Feet and hands must not reach a mower's blade from the side, and this part, fixed under the front body, is there to see to that. The blade sweeps 250 mm about an axis 196 mm ahead of the drive axle, inside a shield of 272 mm. The body's underside is 130 mm above the lawn and takes 4.2 mm screws at ±70 mm (140 and 255 ahead) and ±45 mm (338 ahead). A round sleeve foot, 52 mm in radius at most, comes down on the blade's axis. Six screws of the body's cover are driven from below, at ±76 mm (93 ahead), ±77 mm (212 ahead) and ±98 mm (308 ahead), and the pivot's flange hangs up to 3 mm below the underside, 68 to 72 ahead. Beside the blade the body is a neck 185 mm wide. Caster wheels 106 mm high swing within 86 mm of points at ±173 mm, 372 ahead. The drive wheels, 274 mm high, begin 175 mm from the centre line. A separate comb guards the front between the casters. Grass has to get in from the front and sides. The mower may be 520 mm wide. It lives outdoors and meets kerbs; 8,000 a year.

Distance protects better than a close mesh, which would flatten the grass. The side walls therefore stand 230 mm from the centre line, about 100 mm outside the blade's tips, and end 49 mm above the lawn. Three arches a side, 27 mm wide and rising to 77 mm, let grass through, and the teeth between them have ribs behind.

The walls do not keep out a hand. About 30 mm thick, it slides flat under the 49 mm edge and can reach the tips, some 100 mm further in. The shield's edge hangs only 5 mm under the blade, so a flat hand passes below it at any cut from 35 mm up to the highest, 65 mm, and fingers alone pass lower still. A wall that stopped them would have to end about 12 mm above the lawn, and would catch on it. For hands the need is therefore missed, and no shape of this part within the brief cures that. Each side wall carries a lasting warning sign, 30 mm high and 90 mm long, above the arches: stop the mower before reaching under it. The sign warns, but holds no hand back. Whether it is enough, or the mower must also sense a hand and stop its blade, is for the lead engineer to decide before the mould is ordered.

Feet are not proved safe either. A shoe's toe is about as high as the edge and stops there, but a bare foot is only some 50 mm high 100 mm behind its toes, and a child's may be less, so toes can come close to the tips. Before the mould is ordered, foot probes of an adult's and a child's size must be pushed under both walls with the blade at several heights. If one reaches the blade, the walls must move out, for which the 520 mm width leaves 30 mm a side.

The front is open, 398 mm wide at a height of 108 mm, so the 106 mm casters can swing beneath the edge. The top has a raised ring and wings with slots of 2.4 to 4.6 mm, too narrow for a finger.

It is one injection moulding in glass-filled polypropylene with 3 mm walls. The arches and the front opening are formed where the mould's halves meet, and the front opening's sides lean by 4 degrees for that. A 105 mm hole clears the sleeve's foot. The warning signs are polypropylene film, printed in inks that stand sunlight and fused to the walls with heat after moulding. Glue holds badly on this plastic, and raised letters would need a slide in the mould on each side, since the walls stand along its draw.

The part in build123d (millimetres):

```python
"""Guard. x runs across the mower, y backward from the drive axle (ahead is -y), z up from the lawn."""

import functools
import math
from build123d import *

BLADE_Y = -196
WALL = 3
WALL_R = 1.5
THIN_WALL_R = 1.2
SHUT_OFF = 4


def both_sides(half):
    """A closed plan from the corners of its +x half."""
    return half + [(-x, y, r) for x, y, r in reversed(half) if x]


def box_plan(x0, x1, y0, y1, r=0):
    return [(x0, y0, r), (x1, y0, r), (x1, y1, r), (x0, y1, r)]


def pairs(*places):
    """Each place and its mirror image."""
    return [(side * x, y) for x, y in places for side in (1, -1)]


FLANGE_Y = -72
FLANGE_T = 4
FLOOR_Z = 130
NECK_X = 91
FLANK = [(150, -428.5, 500), (230, -408, 38), (230, -321, 42), (NECK_X, -321, 75)]
NECK_SCREWS = pairs((76, -93))
WAIST_SCREWS = pairs((98, -308), (77, -212))
GUARD_SCREWS = pairs((70, -140), (70, -255), (45, -338))
CUP_D = 80
WIPER = (90, CUP_D, 7)
GUARD_Z, GUARD_FRONT_X, GUARD_FRONT_Z = 49, 199, 108
GUARD_PLAN = both_sides([(74, -362, 100), (130, -312, 40), (170, -288, 10), (225, -290, 16), (230, -220, 400), (225, -151, 6), (160, -141, 6), (143, -103, 100), (104, -60, 30), (42, -60, 40), (0, -49.5, 142)])
GUARD_TOP = [(0, 176, 0), (100, 176, 20), (148, 171.5, 6), (155, 150, 8), (168, 142, 30), (260, 130, 0)]  # radius, height, blend
GRILLE_R, GRILLE_PITCH, GRILLE_ARC, GRILLE_W = (141, 155.5), 3.6, (-36, 44), 4.6
RING_SLOTS, RING_SLOT_W, LOUVRES, LOUVRE_PITCH, LOUVRE_W, WING_EDGE = [101 + 4.4 * k for k in range(9)], 2.6, 15, 6.8, 2.4, 3
ARCHES, ARCH_W, ARCH_Z = (-254, -218, -182), 27, 77
ALONG_X, FORWARD = Plane.YZ, Plane.XZ  # heights on FORWARD are -y


def moved_in(corners, inset):
    """The corners of a plan whose sides have moved in by inset, with their radii."""
    points = [Vector(c[0], c[1]) for c in corners]
    sense = math.copysign(1, sum(a.cross(b).Z for a, b in zip(points, points[1:] + points[:1])))
    out = []
    for k, corner in enumerate(corners):
        a, b = (points[k] - points[k - 1]).normalized(), (points[(k + 1) % len(points)] - points[k]).normalized()
        point = points[k] + Vector(-a.Y - b.Y, a.X + b.X) * (sense * inset / (1 + a.dot(b)))
        radius = corner[2] if len(corner) > 2 else 0
        out.append((point.X, point.Y, radius and max(radius - inset * sense * math.copysign(1, a.cross(b).Z), 0.3)))
    return out


def outline(corners, inset=0.0):
    """A face from corners (x, y, radius)."""
    corners = moved_in(corners, inset)
    points, turns = [Vector(x, y) for x, y, _ in corners], []
    for k, (_, _, radius) in enumerate(corners):
        here = points[k]
        a, b = (points[k - 1] - here).normalized(), (points[(k + 1) % len(points)] - here).normalized()
        half = math.radians(a.get_angle(b)) / 2
        reach = radius / math.tan(half)
        turns.append((here + a * reach, here + (a + b).normalized() * (radius / math.sin(half) - radius), here + b * reach) if radius else (here,))
    edges = []
    for turn, following in zip(turns, turns[1:] + turns[:1]):
        edges += [Edge.make_three_point_arc(*turn)] if len(turn) == 3 else []
        edges.append(Edge.make_line(turn[-1], following[0]))
    return Face(Wire(edges))


def lean(height, draft):
    return abs(height) * math.tan(math.radians(draft))


def prism(corners, z0, z1, draft=0.5, inset=0.0, plane=Plane.XY):
    """A drafted extrusion: the plan lies at z0, and its sides lean in toward z1."""
    ends = [(z0, inset), (z1, inset + lean(z1 - z0, draft))]
    return Solid.make_loft([plane.offset(z) * outline(corners, d).outer_wire() for z, d in ends], ruled=True)


def peg(at, d, z0, z1, draft=0.5, plane=Plane.XY):
    """A round boss or hole of diameter d at z0, narrowing toward z1."""
    base = Plane(origin=plane.from_local_coords((*at, z0)), x_dir=plane.x_dir, z_dir=plane.z_dir * math.copysign(1, z1 - z0))
    if not draft:
        return Solid.make_cylinder(d / 2, abs(z1 - z0), base)
    return Solid.make_cone(d / 2, d / 2 - lean(z1 - z0, draft), abs(z1 - z0), base)


def turned(profile, inset=0.0):
    """A profile of corners (radius, height, blend) revolved about z."""
    return Solid.revolve(Plane.XZ * outline(profile, inset), 360, Axis.Z)


def rib(a, b, z0, z1, thickness=2.4):
    """A drafted rib from a to b, as thick as given at z0."""
    a, b = Vector(*a), Vector(*b)
    side = (b - a).normalized().cross(Vector(0, 0, thickness / 2))
    return prism([(p.X, p.Y) for p in (a + side, b + side, b - side, a - side)], z0, z1)


def flipped(shapes):
    """The shapes and their mirror images across the mower."""
    return [*shapes, *(shape.mirror(Plane.YZ) for shape in shapes)]


def one(shape):
    return shape.solids()[0]


def inside_corners(shape, x=(0, 700), y=(-700, 700), z=(-700, 700), sense=1):
    """The sharp inside corners that lie within these spans; x counts to both sides."""
    sides, corners = {}, []
    for face in shape.faces():
        for edge in face.edges():
            sides.setdefault(edge, []).append(face)
    for edge, faces in sides.items():
        if len(faces) == 2 and all(low - 0.01 < v < high + 0.01 for p in (edge @ 0, edge @ 0.5, edge @ 1) for v, (low, high) in ((abs(p.X), x), (p.Y, y), (p.Z, z))):
            a, b = (face.normal_at(edge @ 0.5) for face in faces)
            corners += [edge] * (sense * a.cross(edge % 0.5).dot(b) > 0.5)
    return corners


def room_rounded(room, radius, open_to=(0, 0, -1)):
    """Rounds the edges of a hollow, except those round its mouth."""
    mouth = max(room.faces(), key=lambda face: face.normal_at().dot(Vector(open_to))).edges()
    return one(room.fillet(radius, [edge for edge in inside_corners(room, sense=-1) if edge not in mouth]))


def arch(middle, foot):
    """The gap between two teeth of a comb."""
    return [(middle - ARCH_W / 2 - 0.3, foot - 1, 0), (middle + ARCH_W / 2 + 0.3, foot - 1, 0), (middle + ARCH_W / 2 - 1, ARCH_Z, ARCH_W / 2 - 1.5), (middle - ARCH_W / 2 + 1, ARCH_Z, ARCH_W / 2 - 1.5)]


@functools.cache
def guard_body(inset, edge_r=0):
    top = moved_in([*GUARD_TOP, (260, 0, 0), (0, 0, 0)], inset)
    top = [(0, top[0][1], 0), *top[1:-1], (0, top[-1][1], 0)]
    body = one(prism(GUARD_PLAN, GUARD_Z, 180, 1, inset) & Pos(0, BLADE_Y) * turned(top))
    if edge_r:
        walls = [face for face in body.faces() if abs(face.normal_at().Z) < 0.1]
        rim = [edge for face in walls for edge in face.edges() if edge.center().Z > GUARD_FRONT_Z and sum(edge in other.edges() for other in walls) == 1]
        body = one(body.fillet(edge_r, rim))
    pocket = both_sides([(0, -454.5, 520), *FLANK, (NECK_X, -40, 0)])
    return one(body - prism(pocket, FLOOR_Z - inset, 180, -1, -1.5 - inset))


def guard_vents():
    """Slots over the ring's shoulder, rings of slots on its top, and the louvres of the wing; +x side."""
    first, last = GRILLE_ARC
    slot = prism(box_plan(*GRILLE_R, -GRILLE_W / 2, GRILLE_W / 2), 177, 143, 1)
    cuts = [slot.rotate(Axis.Z, first + k * GRILLE_PITCH) for k in range(int((last - first) / GRILLE_PITCH) + 1)]
    for radius in RING_SLOTS:
        reach, half = math.degrees(math.acos((NECK_X + 6) / radius)) - 2, RING_SLOT_W / 2
        count = max(round(reach / 10), 1)
        section = Plane.XZ * outline([(radius - half, 177), (radius + half, 177), (radius + half - 0.3, 168), (radius - half + 0.3, 168)])
        cuts += [Solid.revolve(section, 2 * reach / count - 1.4, Axis.Z).rotate(Axis.Z, -reach + 2 * reach * k / count + 0.7) for k in range(count)]
    cuts = [Pos(0, BLADE_Y) * cut for cut in cuts]
    way = Vector(math.cos(math.radians(33)), -math.sin(math.radians(33)))
    for k in range(-3, LOUVRES):
        end, length = Vector(216 + min(k, 0) * 9.3, -277 + max(k, 0) * LOUVRE_PITCH), 46 - 2.6 * k if k >= 0 else 46 + 8.5 * k
        cuts.append(rib(tuple(end - way * length)[:2], tuple(end)[:2], 143, 128, LOUVRE_W))
    return cuts


def guard_openings():
    """The arches of the side combs, and the front, which is open for the grass and the casters."""
    front = both_sides([(GUARD_FRONT_X + lean(GUARD_FRONT_Z - GUARD_Z + 1, SHUT_OFF), GUARD_Z - 1, 0), (GUARD_FRONT_X, GUARD_FRONT_Z, 6)])
    return [*flipped([prism(arch(y, GUARD_Z), 215, 260, 0, 0, ALONG_X) for y in ARCHES]), prism(front, 272, 400, 0, 0, FORWARD)]


with BuildPart() as guard:
    add(guard_body(0, WING_EDGE))
    fillet(inside_corners(guard.part), WALL_R)
    add(room_rounded(guard_body(WALL, WALL_R), THIN_WALL_R), mode=Mode.SUBTRACT)
    teeth = [y + (ARCHES[1] - ARCHES[0]) / 2 for y in ARCHES]
    add(flipped([guard_body(1) & rib((219, y), (232, y), 136, GUARD_Z, 3.4) for y in teeth]))
    add(guard_openings() + flipped(guard_vents()), mode=Mode.SUBTRACT)
    add([peg((0, BLADE_Y), WIPER[0] + 15, FLOOR_Z, FLOOR_Z - WALL, 0), *(peg(at, 4.6, FLOOR_Z, FLOOR_Z - WALL, 0) for at in GUARD_SCREWS)], mode=Mode.SUBTRACT)
    # ways to the front cover's screws, and room for the pivot's flange
    add([peg(at, 11, FLOOR_Z, FLOOR_Z - WALL, 0) for at in NECK_SCREWS + WAIST_SCREWS], mode=Mode.SUBTRACT)
    add(prism(box_plan(-32, 32, FLANGE_Y - 1, FLANGE_Y + FLANGE_T + 1, 2), FLOOR_Z, FLOOR_Z - WALL, 0), mode=Mode.SUBTRACT)

# The warning signs are fused film and have no shape here: on both side walls, y from -261 to -171, z from 88 to 118
result = guard.part
```
